- Closes the gap where a drone's arm leaves its thin nylon body, and ties the two together.
- Datum: the arm's axis and the flat outer face of the body's boss, outward positive.
- Arm: carbon tube, 24 mm outside. It is pushed in from outside after this part is in place.
- Body: bore of 27.0 mm, 7 mm deep behind the face. The face round it is 29.6 mm across.
- Load: a core further inside carries the arm's thrust, so only the arm's small sway reaches this joint.
- Rain, dust and sunlight; it stays in view.
- 200 a year, four to an aircraft.

This is a plain round bush between tube and shell, so it is turned from 6061 tube in one chucking, parted off and anodised.

- The bore is 24.2 mm, which leaves 0.1 mm all round for glue on the arm. A 0.3 mm chamfer at the outer end leads the tube in.
- The inner 7 mm is 26.6 mm across and fills the depth of the body's bore, with 0.2 mm of glue all round.
- A flange 29 mm across stops against the boss. It sets the depth without a jig, covers the glue line and stays inside the boss's 29.6 mm face.
- From the flange the outside tapers to 26.6 mm and runs on to 11 mm beyond the face. The bond on the arm is thus 18 mm long, against 7 mm if the collar ended at the shell.
- The wall is 1.2 mm, enough for a joint that seals and carries little load.

CAD program (FreeCAD, mm):

```python
"""Arm collar."""

import FreeCAD as App
import Part
from FreeCAD import Vector

BOND = 0.2  # play of a bonded round seat, on the diameter
LEAD_IN = 0.3
ARM_D = 24
COLLAR_D = 26.6
COLLAR_FLANGE = 29
COLLAR_OUT = 11
COLLAR_IN = 7


def lathe(points):
    """Revolves corners (r, z) about z."""
    corners = [Vector(r, 0, z) for r, z in points]
    face = Part.Face(Part.makePolygon(corners + corners[:1]))
    turned = face.revolve(Vector(0, 0, 0), Vector(0, 0, 1), 360)
    return Part.makeSolid(turned.Shells[0])


def collar_outside():
    """From the outer end to the inner one, as (r, z)."""
    r = COLLAR_D / 2
    return [(r - LEAD_IN, COLLAR_OUT), (r, COLLAR_OUT - LEAD_IN), (r, 4), (COLLAR_FLANGE / 2, 1), (COLLAR_FLANGE / 2, 0),
            (r, 0), (r, LEAD_IN - COLLAR_IN), (r - LEAD_IN, -COLLAR_IN)]


bore = (ARM_D + BOND) / 2
collar = lathe([*collar_outside(), (bore, -COLLAR_IN), (bore, COLLAR_OUT - LEAD_IN), (bore + LEAD_IN, COLLAR_OUT)])

result = collar
Part.show(result)
```
